- Joins a robot's swinging hip to its thigh, which turns in it from 47° below level to 73° above.
- Datum: the level lift axis (z), x outward, y up.
- Hip: a flat upright strip, 32 mm wide, with its face at x = -25. Four M3 holes, 28 mm apart in height and 16 mm across, centred on y = 0, z = 0.
- Servo horn: face at z = +26, centring ring 8 x 1 mm, four M3 threads on a 14 mm circle.
- Bearing opposite: 8 mm outside, from z = -25.6 to -29.6, flange outermost.
- The thigh fills the space between and needs 22 mm clear behind the axis, but only 19.2 mm where the heads of the hip's four screws (5.6 x 2.4 mm) stand inside the back.
- Loads: 2.4 N m from the stalled servo. A caught foot pushes 25 N along the axis, and loads the two ends of the axis with 62 N, one up and one down.
- The same piece should serve left and right legs.
- 12 a year, indoors.

The thigh needs support on both sides, so the piece is a level U, bent from 2 mm 5052-H32 with 2 mm inside radii. Its cheeks are 52 mm apart, and the back's inner face lies 23 mm behind the axis, 1 mm more than the thigh needs. The screw heads on it come to 23 - 2.4 = 20.6 mm, 1.4 mm clear of the thigh there.

The cheeks stand on edge to the 62 N pair, their stiff direction. The 25 N along the axis bends a cheek flatwise: 25 N x 25 mm / (48 x 2² / 6) = 20 MPa. At stall each horn screw carries 2.4 N m / (4 x 7 mm) = 86 N.

The back is 48 mm high to hold the bolts, and the cheeks taper to a 20 mm radius round the axis. Eye and seat are reamed to 8.05 mm in one pass after bending, so horn and bearing share one line. Only the bearing's side has a lead-in. Turned over, the fork fits the robot's other side.

The part in OpenSCAD (millimetres):

```openscad
// Hip fork. On the lift axis, with the horn's cheek toward +Z. Both cheeks have the horn's holes.

$fn = 96;

PLATE_T = 2;
BEND_R = 2;
M3_CLEAR = 3.4;
LEAD_IN = 0.3;
HORN_PCD = 14;
BEARING_SEAT = 8.05;
COXA = 62;
YOKE_BACK = 37;
FORK_H = 48;
FORK_R = 20;
SPAN = 52;
CROSS_BOLTS = [16, 28];

back = YOKE_BACK - COXA;
eps = 0.01;

// Four M3 on a 14 mm circle for a 25T disc horn, and the reamed eye for its centring ring.
module horn_seat() {
    circle(d = BEARING_SEAT);
    for (angle = [0, 90, 180, 270])
        rotate(angle) translate([HORN_PCD / 2, 0]) circle(d = M3_CLEAR);
}

// Outline in XZ through the centres of the bends, grown by r.
module bend_outline(r) {
    offset(r = r)
        translate([back + PLATE_T + BEND_R, -SPAN / 2 + BEND_R])
            square([FORK_H / 2 - back - PLATE_T - BEND_R, SPAN - 2 * BEND_R]);
}

// Section of a bent U in XZ. Its closed far end lies beyond the tip of the cheeks.
module channel() {
    difference() {
        bend_outline(BEND_R + PLATE_T);
        bend_outline(BEND_R);
    }
}

// The flat of a cheek about the lift axis, tapering from the bend to its round end.
module fork_cheek() {
    hull() {
        circle(r = FORK_R, $fn = 192);
        translate([back - eps, -FORK_H / 2])
            square([PLATE_T + BEND_R + eps, FORK_H]);
    }
}

difference() {
    intersection() {
        rotate([90, 0, 0])
            linear_extrude(FORK_H + 2 * eps, center = true) channel();
        linear_extrude(SPAN + 2 * PLATE_T + 2 * eps, center = true) fork_cheek();
    }

    linear_extrude(SPAN + 2 * PLATE_T + 2 * eps, center = true) horn_seat();

    // Cross bolts through the back
    for (y = [-1, 1], z = [-1, 1])
        translate([back - eps, y * CROSS_BOLTS[1] / 2, z * CROSS_BOLTS[0] / 2])
            rotate([0, 90, 0])
                cylinder(d = M3_CLEAR, h = PLATE_T + 2 * eps);

    // Lead-in for the bearing, on the lower cheek
    translate([0, 0, -SPAN / 2 - PLATE_T - eps])
        cylinder(r1 = BEARING_SEAT / 2 + LEAD_IN + eps, r2 = BEARING_SEAT / 2 - eps, h = LEAD_IN + 2 * eps);
}
```
